When a spring crank snaps back to rest, something has to catch it. Each switch has two cranks with one stop each, one struck 5,000 times and the other 3,000.

The crank runs between two steel plates, 4 mm thick and 84 mm apart, with a 12 mm hole in each for the stop. The stop should also help to hold the plates at that distance. Measured from the rear plate's inner face, the crank's two 5 mm cheeks lie at 35.5 and 54.5 mm. At rest their straight flank is 31 mm from the crank's axis. The holes lie 39 mm from that axis, square to the flank, and 25 mm along it.

At rest the spring still pushes with 255 N on a 32 mm radius: 255 × 32 / 25 = 326 N on the stop. The landing blow comes on top; its size has to be found in the life test. The place is dry and greased. Please plan for 4,000 a year.

The blow lands near the middle of an 84 mm gap, so I carry the stop in both plates. Its middle is 47.5 mm from one plate and 36.5 from the other. Held at both ends, the bending arm is 47.5 × 36.5 / 84 = 21 mm; standing on the nearer plate alone, it would be 36.5.

The body is Ø16, as the flank at 31 mm and the hole at 39 leave a radius of 8. It is 84 mm long between its shoulders and so serves as a pillar of the frame.

A Ø11.92 spigot at each end fits the plate's hole and passes the blow straight into its edge, not through a bolt. Each spigot is 3.7 mm long, 0.3 less than the plate, so that a bolt's washer clamps the plate and not the spigot. The M8 threads for these bolts are 19 mm deep.

All of it is turned from S355 bright bar and zinc plated.

The model, in build123d:

```python
"""Crank stop. A pillar of the frame; its spigots take the crank's blow into both plates."""

from build123d import *

RUN = 0.08
PITCH = {4: 0.7, 6: 1, 8: 1.25, 10: 1.5}
THREAD_LEAD = 0.2  # tapped holes are countersunk so far beyond the thread
PLATE_T = 4
REAR_DEPTH = 30
MIDDLE_DEPTH = 118
INNER_DEPTH = REAR_DEPTH + PLATE_T
STANDOFF_THREAD = (8, 19)
PILLAR_L = MIDDLE_DEPTH - INNER_DEPTH
STUD_D = 12
STUD_SEAT_L = PLATE_T - 0.3
CRANK_STOP_D = 16


def stepped(start, *steps):
    """A turned body along z from start; each step is (diameter, the z at which it ends)."""
    points, z = [(0, start)], start
    for diameter, end in steps:
        points += [(diameter / 2, z), (diameter / 2, end)]
        z = end
    with BuildPart() as body:
        with BuildSketch(Plane.XZ):
            Polygon(*points, (0, z), align=None)
        revolve(axis=Axis.Z)
    return body.part


def tap_drill(size):
    return round(size - PITCH[size], 1)


def tapped(size, length):
    """The room of a blind tapped hole that enters at z = 0 and runs down, with its tap drill."""
    core, floor = tap_drill(size), -length - 3 * PITCH[size]
    with BuildPart() as room:
        with BuildSketch(Plane.XZ):
            Polygon(
                (0, 0), (0, floor - 0.3 * core), (core / 2, floor), (core / 2, -length), (size / 2, -length), (size / 2, -THREAD_LEAD),
                (size / 2 + THREAD_LEAD, 0), align=None,
            )
        revolve(axis=Axis.Z)
    return room.part


def end_edge(body, end):
    """The outer edge of a turned body's lower (0) or upper (-1) end."""
    return body.edges().filter_by(GeomType.CIRCLE).group_by(Axis.Z)[end].sort_by(SortBy.RADIUS)[-1]


FLIP = Rot(180, 0, 0)

with BuildPart() as stop:
    add(stepped(-STUD_SEAT_L, (STUD_D - RUN, 0), (CRANK_STOP_D, PILLAR_L), (STUD_D - RUN, PILLAR_L + STUD_SEAT_L)))
    chamfer([end_edge(stop, 0), end_edge(stop, -1)], 0.3)
    with Locations(Pos(0, 0, PILLAR_L + STUD_SEAT_L), Pos(0, 0, -STUD_SEAT_L) * FLIP):
        add(tapped(*STANDOFF_THREAD), mode=Mode.SUBTRACT)

result = stop.part
```
